To turn 30 mm of stem travel into the long stroke of a vacuum gate's carriage, a lever swings 69° on a 6 mm pivot pin; a stem link takes hold 24 mm along it and 11 mm to the side, and a lower link at 101 mm, all with 6 mm pins in forks 6.4 mm wide. When the valve is open a plate lies parallel to the lever, 11 mm from the pivot on the stem's side, with a 28 mm hole from 10 to 38 mm along, and the lower link, 13 mm wide and solid from 16 mm beyond its pin, folds back to 31° from the lever on the other side. The stem pushes or pulls with up to 2,000 N, the pivot and stem pins must turn with the lever, the lower link's pin is bronze, and 300 a year work without grease in vacuum, baked at 150 °C.

All three pins are parallel and all the forks are 6.4 mm wide, so a flat lever of 6 mm plate will do, used as rolled. I laser-cut it from 304 and ream the holes afterwards. The pivot and stem holes are 5.97 mm, to grip their pins; the tip's is 6.03 mm, to let its pin turn. That pin must be bronze, as a stainless one would gall in the dry 304 hole.

A hump carries the stem's pin 11 mm to the side, into the plate's hole. Beyond it the edge drops to 9 mm, which clears the plate by 2 mm.

The stem's pin is 26.4 mm from the pivot, so the tip sees 2,000 × 26.4 / 101 ≈ 520 N. At the foot of the hump, 70 mm from the tip's pin, the lever is 16 mm deep: 520 × 70 / (6 × 16² / 6) ≈ 142 MPa, which 304 bears.

Near the tip, a hollow on the other edge clears the folded link by about 2 mm. It leaves 10 mm of depth, where the stress is about the same.

CAD program (CadQuery, mm):

```python
"""Lever. The hump reaches into the bonnet's hole; the hollow near the tip clears the folded lower link."""

import cadquery as cq

CASE_MOUTH = 195
PLATE_T = 10
BONNET_IN = CASE_MOUTH + PLATE_T
SCREW_PITCH = 34
STEM_Y = SCREW_PITCH
PIN, REAM = 6, 0.03  # pin holes are reamed this much over to run, under to grip
RUN, TIGHT = PIN + REAM, PIN - REAM
PIVOT_X = 194
PIVOT_Y = 58
LEVER_L = 101
LEVER_T = 6
LEVER_R = 7
TIP_R = 6
CRANK_U, CRANK_V = PIVOT_Y - STEM_Y, BONNET_IN - PIVOT_X  # the stem link's pin on the lever


def outline(corners, thickness):
    """A flat plate through (x, y) or (x, y, radius) corners."""
    plate = cq.Workplane("XY").polyline([c[:2] for c in corners]).close().extrude(thickness)
    for x, y, radius in (c for c in corners if len(c) == 3):
        plate = plate.edges(cq.selectors.NearestToPointSelector((x, y, thickness / 2))).fillet(radius)
    return plate


LEVER_HOLES = [(0, 0, TIGHT), (CRANK_U, CRANK_V, TIGHT), (LEVER_L, 0, RUN)]

r, tip, hump = LEVER_R, LEVER_L + TIP_R, CRANK_V + LEVER_R
lever = outline([(-r, -r, 6.5), (66, -r, 20), (78, -1, 10), (88, -1, 10), (97, -TIP_R, 6), (tip, -TIP_R, 6), (tip, 9, 8),
                 (CRANK_U + r, 9, 2), (CRANK_U + r, hump, 6.5), (CRANK_U - r, hump, 6.5), (CRANK_U - r, r, 2), (-r, r, 6.5)],
                LEVER_T)
for u, v, hole in LEVER_HOLES:
    lever = lever.cut(cq.Workplane("XY").center(u, v).circle(hole / 2).extrude(LEVER_T))

result = lever
```
